The first wheel after a servo's motor runs in a very flat slot. Heights are from the wheel's underside, distances from its axis.

The motor pinion has 10 teeth, module 0.3, shift +0.4, its teeth thinned by 0.006 mm. It stands 10.05 mm away at heights -0.1 to 1.3 and turns at up to 21,500 rpm. The reduction is 5.7 : 1. The motor's seat and this wheel's pin are bored in different set-ups, so the mesh needs about 0.04 mm of backlash. The wheel slides in sideways through a channel from -0.3 to 1.0, 17.9 mm wide; the motor's face then comes up to -0.2. Opposite the motor it passes a shaft 3.6 mm thick, 10.75 mm away. It is pressed on to a hard steel pinion with twelve teeth, module 0.3, shift +0.4, turned down to 3.9 mm across at 0 to 0.7.

Torque at stall is 0.07 N m. We build 3,000 servos a year, one wheel in each.

At 0.07 N m the tooth force is only 0.07 / 0.00855 = 8 N, so this wheel can be soft. Brass C360 cuts quickly, runs well against a steel pinion at motor speed and lets the hard stub bite into it.

The ratio gives 57 teeth. Shifted inward by 0.4 modules they are 17.46 mm across the tips, which passes the shaft with 0.22 mm and the channel's sides with the same. The wheel is 0.7 mm thick, leaving 0.3 mm under the channel's roof and 0.2 mm over the motor's face.

I thin its teeth by 0.12 modules, or 0.036 mm. With the pinion's 0.006 mm, the mesh has 0.042 mm of backlash to absorb the two set-ups.

The middle is a broached socket with twelve slots, 3.84 mm across, 0.03 mm a side under the stub. The blank is hobbed on that socket, so the teeth run true to it.

CAD program (build123d, mm):

```python
"""Lower wheel."""

import math
from collections import namedtuple
from build123d import *

PRESSURE_ANGLE, THINNING = 20, 0.02  # a tooth is thinned by this share of its module, and a mesh has both gears' thinning as backlash
Gear = namedtuple("Gear", "module teeth shift thinning", defaults=[THINNING])
LOWER_WHEEL = Gear(0.3, 57, -0.4, 0.12)
LOWER_PINION = Gear(0.3, 12, 0.4)
LOWER_WHEEL_T = 0.7
PRESS = 0.02
STUB_PRESS = 0.06
LOWER_STUB = (3.9, 3.3)


def pitch_r(gear):
    return gear.module * gear.teeth / 2


def tip_r(gear):
    return pitch_r(gear) + gear.module * (1 + gear.shift)


def root_r(gear):
    return pitch_r(gear) - gear.module * (1.25 - gear.shift)


def polar(r, degrees, x=0):
    return x + r * math.cos(math.radians(degrees)), r * math.sin(math.radians(degrees))


def half_tooth(gear, r):
    """Half the angle that an involute tooth takes up at radius r."""
    pressure = math.radians(PRESSURE_ANGLE)
    at_r = math.acos(min(pitch_r(gear) * math.cos(pressure) / r, 1))
    thickness = gear.module * (math.pi / 2 + 2 * gear.shift * math.tan(pressure) - gear.thinning)
    return math.degrees(thickness / (2 * pitch_r(gear)) + math.tan(pressure) - pressure - math.tan(at_r) + at_r)


def toothed_outline(gear, outer_r=None):
    """Involute teeth, the first on +X, each flank in two arcs; outer_r turns their tips down."""
    root, tip = root_r(gear), outer_r or tip_r(gear)
    foot = max(root, pitch_r(gear) * math.cos(math.radians(PRESSURE_ANGLE)))
    radii, pitch = [foot + (tip - foot) * (k / 4) ** 1.5 for k in range(5)], 360 / gear.teeth
    with BuildSketch() as outline:
        with BuildLine():
            for k in range(gear.teeth):
                rising, falling = [[polar(r, k * pitch + side * half_tooth(gear, r)) for r in (root, *radii)] for side in (-1, 1)]
                for flank in (rising, falling):
                    if foot > root:
                        Line(flank[0], flank[1])
                    ThreePointArc(*flank[1:4])
                    ThreePointArc(*flank[3:])
                ThreePointArc(rising[-1], polar(tip, k * pitch), falling[-1])
                ThreePointArc(falling[0], polar(root, (k + 0.5) * pitch), polar(root, (k + 1) * pitch - half_tooth(gear, root)))
        make_face()
    return outline.sketch


def stub_socket(pinion, stub_d, bore):
    """Corners of the broached hole in a soft wheel, into which its pinion's turned-down teeth bite."""
    inner, outer = bore / 2 + PRESS, (stub_d - STUB_PRESS) / 2
    return [polar(r, k * 360 / pinion.teeth + side * half_tooth(pinion, r))
            for k in range(pinion.teeth) for r, side in ((inner, -1), (outer, -1), (outer, 0), (outer, 1), (inner, 1))]


with BuildPart() as wheel:
    with BuildSketch():
        add(toothed_outline(LOWER_WHEEL))
        Polygon(*stub_socket(LOWER_PINION, *LOWER_STUB), align=None, mode=Mode.SUBTRACT)
    extrude(amount=LOWER_WHEEL_T)

result = wheel.part
```
